At the end of each drone arm a housing joins the tube to the motor and holds the speed controller. Datum: where the motor's axis crosses the tube's; x outward, z up.

- Tube: 25 mm, glued in, ending at x = -42, with a level 3.3 mm cross-hole at x = -54 for a blind rivet from each side.
- A rubber bung on the leads has a 25 mm flange, 2.5 thick, to be squeezed to 2 against the tube's end, and a 16.4 mm nose.
- Motor mount: M3 screws from above at z = 10, at (20.2, ±20.2) and (-32, ±13).
- Heat sink: M3 screws from below at z = -9.8, on the same axes. Its rim lies just under z = 0. Its thermal pad, 18 x 22 mm and centred at x = 6.5, presses the controller's board upward.
- Controller: a 53 mm disc, top face at z = 0, cut away round the outer two axes; 2.2 mm tapping screws at (0, ±23.3).
- Loads: 25 N upward, 0.5 N m about the motor's axis.
- Screws are undone for repairs.
- 16,000 a year.

The shape combines a socket, screw posts and a board seat, and 16,000 a year pay for a mould. PA6-GF30 gives the stiffness.

The body is an open ring, 59 mm across, 10 mm high and 2.2 mm thick. The motor mount covers it above and the heat sink below, so it needs no floor. Four 8 mm pillars take the screws of both, and the ring carries the motor's load from them to the sleeve. They are bored 4 mm at both ends for brass inserts, because threads in nylon would wear with repeated repairs.

The socket is 25.2 mm at its floor and widens by 0.5° a side toward the mouth, so that its core draws out. The floor stands at x = -40, which leaves the bung its 2 mm. The sleeve is about 2.4 mm thick. At the cross-hole it sees 25 N x 54 mm = 1.35 N m, about 1 MPa. The ring's sides see more. The outer two pillars take 25 N x 32 / 52.2 = 15.3 N, or 7.7 N a side. Near the neck that bends the 2.2 x 10 mm wall with 7.7 N x 44 mm = 0.34 N m, about 9 MPa, and twists it with 7.7 N x 23 mm = 0.18 N m, about 13 MPa. The 0.5 N m about the motor's axis bends the same wall across its 2.2 mm: at most half of it on each side, 0.25 N m, makes about 31 MPa. All three together come to about 44 MPa. Moist PA6-GF30 bears roughly 100 MPa in tension, so the ring holds. Two bosses take the controller's screws, and two ribs back its board near the outer pillars.

The model, in CadQuery:

```python
"""Motor pod."""

import math
import cadquery as cq

DRAFT = 1
CORE_DRAFT = 0.5
MOULD_PLAY = 0.2
TUBE_D = 25
SLEEVE_R = 15.1  # outside of the sleeve
POD_RIVET_X = -54
RIVET_HOLE = 3.3
POD_R, POD_H, POD_WALL, POD_NECK = 29.5, 10, 2.2, (-32, 13)
SLEEVE_MOUTH, SLEEVE_FLOOR, SLEEVE_END = -66, -40, -37
PILLARS = [(20.2, 20.2), (20.2, -20.2), POD_NECK, (POD_NECK[0], -POD_NECK[1])]
PILLAR_D = 8
INSERT_D, INSERT_L = 4, 6  # brass, M3, set hot into both ends of each pillar
NECK_BORE = 16
SINK_H = 11
SINK_FLOOR = 1.4
SINK_GAP = 0.2  # the sink seats on the pillars, its rim stays free
PILLAR_DROP = SINK_H - SINK_FLOOR
ESC_SCREWS = [(0, 23.3), (0, -23.3)]
ESC_RESTS = [(15.5, 15.5), (15.5, -15.5)]  # ribs that back the board beyond the pad


def polar(r, angle, about=(0, 0)):
    return (about[0] + r * math.cos(math.radians(angle)), about[1] + r * math.sin(math.radians(angle)))


def bearing(a, b):
    return math.degrees(math.atan2(b[1] - a[1], b[0] - a[0]))


BOTH = (1, -1)


def cone(d, start, way, length, draft):
    """A round core or boss, d across at its start, that narrows by its draft."""
    end_r = d / 2 - length * math.tan(math.radians(draft))
    return cq.Solid.makeCone(d / 2, end_r, length, cq.Vector(*start), cq.Vector(*way))


def belt(*circles):
    """The outline of a belt round circles (x, y, r), which are given anticlockwise."""
    pairs = list(zip(circles, circles[1:] + circles[:1]))
    ways = [bearing(a, b) - math.degrees(math.acos((a[2] - b[2]) / math.dist(a[:2], b[:2]))) for a, b in pairs]
    shape = cq.Workplane("XY").moveTo(*polar(circles[0][2], ways[0], circles[0]))
    for (a, b), way, onward in zip(pairs, ways, ways[1:] + ways[:1]):
        shape = shape.lineTo(*polar(b[2], way, b)).threePointArc(
            polar(b[2], way + (onward - way) % 360 / 2, b), polar(b[2], onward, b)
        )
    return shape.close()


def tube_core(floor, mouth, cable_d, cable_l):
    """A drafted socket for the arm tube with its lead-in, and the cable way through its floor."""
    out = math.copysign(1, mouth - floor)
    socket = cone(TUBE_D + MOULD_PLAY, (floor, 0, 0), (out, 0, 0), abs(mouth - floor), -CORE_DRAFT)
    lead_in = cone(TUBE_D, (mouth - 1.7 * out, 0, 0), (out, 0, 0), 4, -25)
    return [socket, lead_in, cone(cable_d, (floor, 0, 0), (-out, 0, 0), cable_l, DRAFT)]


def pod_outline(inset=0):
    x, y = POD_NECK
    return belt((0, 0, POD_R - inset), (x + 2, y - 1.5, 4 - inset), (x + 2, 1.5 - y, 4 - inset))


def pod_bore():
    return tube_core(SLEEVE_FLOOR, SLEEVE_MOUTH, NECK_BORE, 11)


def pod_moulding(pillar_core=3.4):
    neck = (
        cq.Sketch()
        .polygon([(-48, -9), (-33, -14.5), (-33, 14.5), (-48, 9), (-48, -9)])
        .vertices()
        .fillet(1)
    )
    sleeve = (
        cq.Workplane("XY")
        .polyline([
            (SLEEVE_MOUTH, 0),
            (SLEEVE_END, 0),
            (SLEEVE_END - 0.5, SLEEVE_R),
            (SLEEVE_MOUTH + 0.5, SLEEVE_R),
        ])
        .close()
        .revolve(360, (0, 0, 0), (1, 0, 0))
    )
    pod = (
        pod_outline()
        .extrude(POD_H, taper=DRAFT)
        .union(cq.Workplane("XY").placeSketch(neck).extrude(POD_H, taper=DRAFT))
        .cut(pod_outline(POD_WALL).extrude(-POD_H, taper=DRAFT).translate((0, 0, POD_H)))
        .union(sleeve)
    )
    for x, y in PILLARS:
        pod = pod.union(cone(PILLAR_D, (x, y, 0), (0, 0, 1), POD_H, DRAFT))
        pod = pod.union(cone(PILLAR_D, (x, y, 0), (0, 0, -1), PILLAR_DROP + SINK_GAP, DRAFT))
        for s in BOTH:
            pod = pod.cut(cone(pillar_core, (x, y, 0), (0, 0, s), POD_H, -CORE_DRAFT))
        for z in (POD_H, -PILLAR_DROP - SINK_GAP):
            pod = pod.cut(cone(INSERT_D + 0.02, (x, y, z), (0, 0, -z), INSERT_L + 1, CORE_DRAFT))
    for rest in ESC_RESTS:
        rib = belt((*rest, 1.1), (*polar(3.2, bearing((0, 0), rest), rest), 1.1))
        pod = pod.union(rib.extrude(7, taper=DRAFT))
    for x, y in ESC_SCREWS:
        boss = belt((x, y, 2.4), (x, math.copysign(POD_R - 2.6, y), 1.6))
        pod = pod.union(boss.extrude(7, taper=DRAFT))
        pod = pod.cut(cone(1.7, (x, y, 0), (0, 0, 1), 7, -CORE_DRAFT))
    for s in BOTH:  # the neck is cored out
        pod = pod.cut(cone(2.8, (SLEEVE_END + 0.7, s * 10.6, SLEEVE_R), (0, 0, -1), SLEEVE_R - 2, DRAFT))
    for core in pod_bore():
        pod = pod.cut(core)
    return pod


rivet_hole = (
    cq.Workplane("XZ", origin=(POD_RIVET_X, 0, 0))
    .circle(RIVET_HOLE / 2)
    .extrude(TUBE_D, both=True)
)

result = pod_moulding().cut(rivet_hole)
```
